- Gives two M8 set screws a firm thread under a thin-walled beam. They push up on a bar that slides inside it.
- Datum: the beam's underside and middle plane, with y counted rearward from the front wheel's axis.
- The beam is 20 mm wide with 4 mm corner radii and a 2 mm wall. Its clearance holes are on the middle plane at y = 204 and 268.
- The screws are 25 mm long and end 9 mm above the underside. Their 5.5 mm tips run in a 5.6 mm groove in the bar. A lock nut 4 mm high goes on each from below.
- Free length under the beam: y = 188 to 321.
- Force on one screw: 1.6 kN from tightening plus 1.0 kN from the ground.
- Wet and muddy. 100 a year.

A 2 mm wall holds fewer than two turns of M8 thread, so the thread needs its own block. I use 16 x 8 mm flat bar in S235, which welds easily to the beam. Eight millimetres gives more than six turns. With about 125 mm² of thread in shear, 2.6 kN makes 21 MPa. It also leaves about 4 mm of screw below the lock nut.

One bar carries both threads. It is 84 mm long: 64 mm between the screws and 10 mm beyond each, which fits the free length. The 16 mm width stops 2 mm short of the beam's sides, over its rounded corners, which leaves a groove for the weld.

The screw tips have only 0.1 mm of play in their groove, and welding can pull the bar sideways by more than that. The holes are therefore drilled and tapped after welding, in a jig that locates on the beam's sides.

The model, in CadQuery:

```python
"""Gib pad. Z runs rearward from the brief's y = 194, and X = 0 is the beam's middle plane.

+Y faces down: the beam's underside is at Y = -4, and the lock nuts bear at Y = 4.
"""

import cadquery as cq

GIB_YS = (204, 268)
GIB_M = 8
GIB_PAD_W, GIB_PAD_T, GIB_PAD_END = 16, 8, 10
GIB_PAD_FROM, GIB_PAD_L = GIB_YS[0] - GIB_PAD_END, GIB_YS[1] - GIB_YS[0] + 2 * GIB_PAD_END

pad = (
    cq.Workplane("XY")
    .box(GIB_PAD_W, GIB_PAD_T, GIB_PAD_L, centered=(True, True, False))
    .faces(">Y")
    .workplane(origin=(0, 0, 0))
    .pushPoints([(0, y - GIB_PAD_FROM) for y in GIB_YS])
    .hole(GIB_M)
)

result = pad
```
